- Holds the fixed end of a robot's levelling rod above its turntable.
- Datum: the centre of the screw pattern on the turntable's upright pad; x to the rear, z up, y outward from the pad's face.
- Pad: x -31 to 35, z -37 to 37; four M8 threads at (±14, ±15), two 8 mm dowel holes at (25, ±22).
- Rod pin: 20 mm, along y at x -7, z 190. It fills 46 mm of bore, from y -16 to its flange at y 30. Flange 50 mm, four M5 on a 38 mm circle.
- The rod's eye, 26 mm wide, is centred at y -32.
- Outside the pad's face, a link about 136 mm wide turns round (-257, 118) and leans back to 50.5° from upright.
- Worst load: one blow of about 10.6 kN along the rod, leaning 50° back. If a safety switch fails as well, the blow is harder, and the part may then bend and be changed.
- Factory air; 300 needed yearly.

The blow decides this piece. Its horizontal part is 10.6 sin 50° = 8.1 kN, acting 190 mm above the screws, which is about 1.5 kN m at the joint. The two dowels, 44 mm apart, share that with the friction of four M8 screws.

A post 22 mm thick and 43 mm wide rises from a broad foot on the pad. Where it narrows, 139 mm below the pin, the blow bends it to about 170 MPa. The rod also acts 45 mm to the side of the post's middle, which adds about 90 MPa. Ductile iron, which yields at about 320 MPa, bears the sum; grey iron would be too brittle for a blow.

It is sand cast lying flat, with 3° of draft on the post, then milled on both sides. The pin's boss is 54 mm across and runs the full 46 mm, so the overhung pin is held over more than twice its diameter.

CAD program (CadQuery, mm):

```python
"""Rod post. The origin is on the turntable's axis at the robot's foot; the brief's datum lies at (72, 122, 392), and the axes point the same ways."""

import math
import cadquery as cq


def rod_side(x, y, z):
    return cq.Workplane(cq.Plane(origin=(x, y, z), xDir=(1, 0, 0), normal=(0, 1, 0)))


def motor_side(x, y, z):
    return cq.Location((x, y, z), (1, 0, 0), 90)


def polar(r, angle, centre=(0, 0)):
    return (centre[0] + r * math.cos(math.radians(angle)), centre[1] + r * math.sin(math.radians(angle)))


def grid(dx, dy):
    return [(sx * dx / 2, sy * dy / 2) for sx, sy in ((-1, -1), (1, -1), (1, 1), (-1, 1))]


PITCH = {3: 0.5, 4: 0.7, 5: 0.8, 6: 1.0, 8: 1.25, 10: 1.5, 12: 1.75, 16: 1.5, 20: 1.5}
CLEAR = {3: 3.4, 4: 4.5, 5: 5.5, 6: 6.6, 8: 9, 10: 11, 12: 13.5}
TAP_RUN = 3  # pitches drilled beyond a blind thread
DRAFT, BLEND = 1.2, 4  # of the castings
SLOPE = math.tan(math.radians(DRAFT))
SHOULDER_X, SHOULDER_Z = -185, 510
LEVER = 260
REAR_ANGLE = 16
ROD_Y = 90
SHOULDER = (SHOULDER_X, SHOULDER_Z)
POST_PIN = polar(LEVER, REAR_ANGLE, SHOULDER)
POST_Y, POST_PAD = 122, (74, 392, 66, 74)  # x, z, width, height
POST_DOWELS, POST_DOWEL = [(97, 414), (97, 370)], (8, 24)
EYE_W = 26
BOSS_R = 27
PIN_D = 20
PIN_CIRCLE = 38
BOSS_GAP = 3
BOSS_NEAR = ROD_Y + EYE_W / 2 + BOSS_GAP
POST_BOSS = 46
POST_W, POST_T = 43, 24


def rounded(corners, radii):
    """A wire in the xy plane from its corners, each rounded by its radius."""
    points = [cq.Vector(x, y, 0) for x, y in corners]
    face = cq.Face.makeFromWires(cq.Wire.makePolygon(points, close=True))
    for point, r in zip(points, radii):
        if r:
            nearest = min(face.Vertices(), key=lambda v: (v.Center() - point).Length)
            face = face.fillet2D(r, [nearest])
    return face.outerWire()


def slab(outline, y0, y1, draft=DRAFT):
    """An outline in (x, z), drawn from y0 to y1 and narrowing by the draft."""
    narrowed = outline.offset2D(-abs(y1 - y0) * math.tan(math.radians(draft)), "intersection")[0]
    sections = [outline.moved(motor_side(0, y0, 0)), narrowed.moved(motor_side(0, y1, 0))]
    return cq.Workplane(obj=cq.Solid.makeLoft(sections, True))


def oblong(x, z, width, height, r):
    return rounded([(x + dx, z + dz) for dx, dz in grid(width, height)], [r] * 4)


def boss(x, z, r, y0, part, y1):
    """A round boss along y, drafted both ways from the parting."""
    r0, r1 = r - (part - y0) * SLOPE, r - (y1 - part) * SLOPE
    return (
        cq.Workplane("XY", origin=(x, 0, z))
        .polyline([(0, y0), (r0, y0), (r, part), (r1, y1), (0, y1)])
        .close()
        .revolve(360, (0, 0, 0), (0, 1, 0))
    )


def post_casting():
    x, z = POST_PIN
    left, right, low, high = x - POST_W / 2, POST_PAD[0] + POST_PAD[2] / 2, POST_PAD[1] - POST_PAD[3] / 2, POST_PAD[1] + POST_PAD[3] / 2
    outline = rounded([(left, low), (right, low), (right, high), (x + POST_W / 2, high + 14), (x + POST_W / 2, z), (left, z)], [5, 5, 8, 20, 0, 0])
    parting = POST_Y + POST_T / 2

    body = (
        slab(outline, parting, POST_Y + 2, 3)
        .union(slab(outline, parting, POST_Y + POST_T, 3))
        .union(slab(oblong((left + right) / 2, POST_PAD[1], right - left - 2, POST_PAD[3] - 2, 5), POST_Y + 3, POST_Y, 3))
        .union(boss(x, z, BOSS_R, BOSS_NEAR, parting, BOSS_NEAR + POST_BOSS))
    )

    # the seam between the boss and the post
    seam = cq.selectors.BoxSelector(
        (x - BOSS_R - 1, POST_Y, z - BOSS_R - 1),
        (x + BOSS_R + 1, POST_Y + POST_T + 2, z - 10),
        boundingbox=True,
    )
    return body.edges(seam).fillet(BLEND)


part = post_casting()

# The reamed bore of the rod pin, and the threads for its flange.
# Threads are plain, at their major diameter.
pin_face = rod_side(POST_PIN[0], BOSS_NEAR + POST_BOSS, POST_PIN[1])
part = (
    part.copyWorkplane(pin_face)
    .pushPoints([(0, 0)])
    .hole(PIN_D, POST_BOSS)
    .faces(">Y")
    .edges(cq.selectors.RadiusNthSelector(0))
    .chamfer(0.5)
)
part = (
    part.copyWorkplane(pin_face)
    .polarArray(PIN_CIRCLE / 2, 0, 360, 4)
    .cboreHole(5 - PITCH[5], 5, 11, 11 + TAP_RUN * PITCH[5])
)

# Screws, with their counterbores
part = (
    part.copyWorkplane(rod_side(POST_PAD[0] - 2, POST_Y + POST_T, POST_PAD[1]))
    .rarray(28, 30, 2, 2)
    .cboreHole(CLEAR[8], 15, 1, POST_T)
)

# Dowels
part = (
    part.copyWorkplane(rod_side(0, POST_Y + POST_T, 0))
    .pushPoints([(x, -z) for x, z in POST_DOWELS])
    .hole(POST_DOWEL[0], POST_T)
)

result = part
```
